The last part of a small robot arm joins a reducer's output to the standard tool face, ISO 9409-1-31.5-4-M5: a 40 h8 spigot, a 20 H7 recess 6 mm deep, four M5 on a 31.5 mm circle and a 5 H7 pin hole on the same circle. Count angles from that pin hole; the M5 threads are at 45°, 135° and so on.

The reducer's output is 45 mm across and offers four M4 threads on a 31 mm circle, at 0°, 90°, 180° and 270°, and a 3 mm locating pin at 22.5°. It may enter the part by 1 mm. The reducer's hollow input, 18 mm across, stands 1 mm out of the middle of the output's face and turns at motor speed; the part must not touch it.

Loads: 7 kg of payload, 23 N m of peak torque about the axis. Tools are changed often. Build quantity is 25 a year.

Two hole patterns on nearly the same circle have to share one small disc. The M5 threads lie between the M4 screws, but the standard's pin hole falls on the M4 at 0°. I leave that screw out and use three. Keeping about 5 kN each, they slip at 3 × 5,000 × 0.15 × 0.0155 = 35 N m, above the 23 N m peak.

Their heads sink 4.5 mm into 7.4 mm pockets, so the tool face stays flat. The part is 12 mm thick: 6 mm of spigot and a 49 mm collar behind it, which takes the reducer's output in a seat 1 mm deep. Behind the recess a 19 mm bore runs right through, and clears the turning input by 0.5 mm all round. The 3 mm hole for the reducer's pin sets the angle.

I turn it from C45, because threads in steel stand frequent tool changes better than threads in aluminium. Spigot, recess and seat are all round the same axis, which suits the lathe. It is left bare and needs a wipe of oil against rust.

The model, in CadQuery:

```python
"""Tool flange."""

import math
import cadquery as cq

LEAD = 0.5  # lead-in chamfer of seats and spigots
SLIP = 0.04

# strain wave reducer, short unit 14: its output
OUT_D, OUT_PCD = 45, 31
OUT_CLEAR, OUT_HEAD = 4.5, 7.4
PIN_D, PIN_ANGLE = 3, 22.5  # one diamond pin between the screws clocks the output's link

FLANGE_T = 12
FLANGE_D, FLANGE_PILOT, FLANGE_PCD, FLANGE_PIN = 40, 20, 31.5, 5  # ISO 9409-1-31.5-4-M5


def polar(radius, angle):
    return radius * math.cos(math.radians(angle)), radius * math.sin(math.radians(angle))


seat = OUT_D / 2 + SLIP / 2
profile = [
    (FLANGE_D / 2 - 0.3, 0),
    (FLANGE_D / 2 - 0.01, -0.3),
    (FLANGE_D / 2 - 0.01, -6),
    (seat + 2, -6),
    (seat + 2, -FLANGE_T),
    (seat, -FLANGE_T),
    (seat, 1 - FLANGE_T),
    (FLANGE_PILOT / 2 - 0.5, 1 - FLANGE_T),
    (FLANGE_PILOT / 2 - 0.5, -6),
    (FLANGE_PILOT / 2, -6),
    (FLANGE_PILOT / 2, -LEAD),
    (FLANGE_PILOT / 2 + LEAD, 0),
]

body = cq.Workplane("XZ").polyline(profile).close().revolve(360, (0, 0, 0), (0, 1, 0))

result = (
    body.copyWorkplane(cq.Workplane("XY"))
    # heads
    .polarArray(OUT_PCD / 2, 90, 180, 3)
    .circle(OUT_HEAD / 2)
    .cutBlind(-4.5)
    # output
    .polarArray(OUT_PCD / 2, 90, 180, 3)
    .circle(OUT_CLEAR / 2)
    .cutBlind(-FLANGE_T)
    # tool
    .polarArray(FLANGE_PCD / 2, 45, 360, 4)
    .circle(5 / 2)
    .cutBlind(-FLANGE_T)
    # pin
    .pushPoints([(FLANGE_PCD / 2, 0)])
    .circle(FLANGE_PIN / 2)
    .cutBlind(-FLANGE_T)
    # dowel
    .pushPoints([polar(OUT_PCD / 2, PIN_ANGLE)])
    .circle(PIN_D / 2)
    .cutBlind(-FLANGE_T)
)
```
